- Covers the bare steel earth post on a waste bottle cap and carries its coloured marking.
- Measured from the cap's top face, on the post's axis: the post is 5.6 mm across and 35.5 mm high, with a knurl of 5.9 mm from 3 to 11 mm up. A 7.6 mm land lies flush with the face.
- A 4 mm banana plug and a 5 mm screwdriver enter from above.
- Heat-shrink sleeves go over it; they shrink from 12.7 to 6.4 mm.
- It must stay put when the plug is pulled.
- Indoors at 5 to 40 °C, with occasional solvent drips.
- One per cap, 3,000 caps a year.

This is a plain tube, so I cut it from extruded HDPE and need no mould. HDPE tolerates the drips and gives enough to be pressed on.

The 5.5 mm bore is 0.1 mm tight on the shank and 0.4 mm tight on the knurl, which bites in and holds it when the plug is pulled. The same bore still lets a 5 mm screwdriver in.

With a 1.25 mm wall the outside is 8 mm, within the range of the shrink sleeves. The length of 37.5 mm starts on the cap's face and ends 2 mm above the steel, so the post's edge is covered as well.

The part in CadQuery (millimetres):

```python
"""Post cover."""

import cadquery as cq

COVER_D, COVER_WALL, COVER_L = 8, 1.25, 37.5
d = COVER_D
wall = COVER_WALL
length = COVER_L

result = cq.Workplane("XY").circle(d / 2).circle(d / 2 - wall).extrude(length)
```
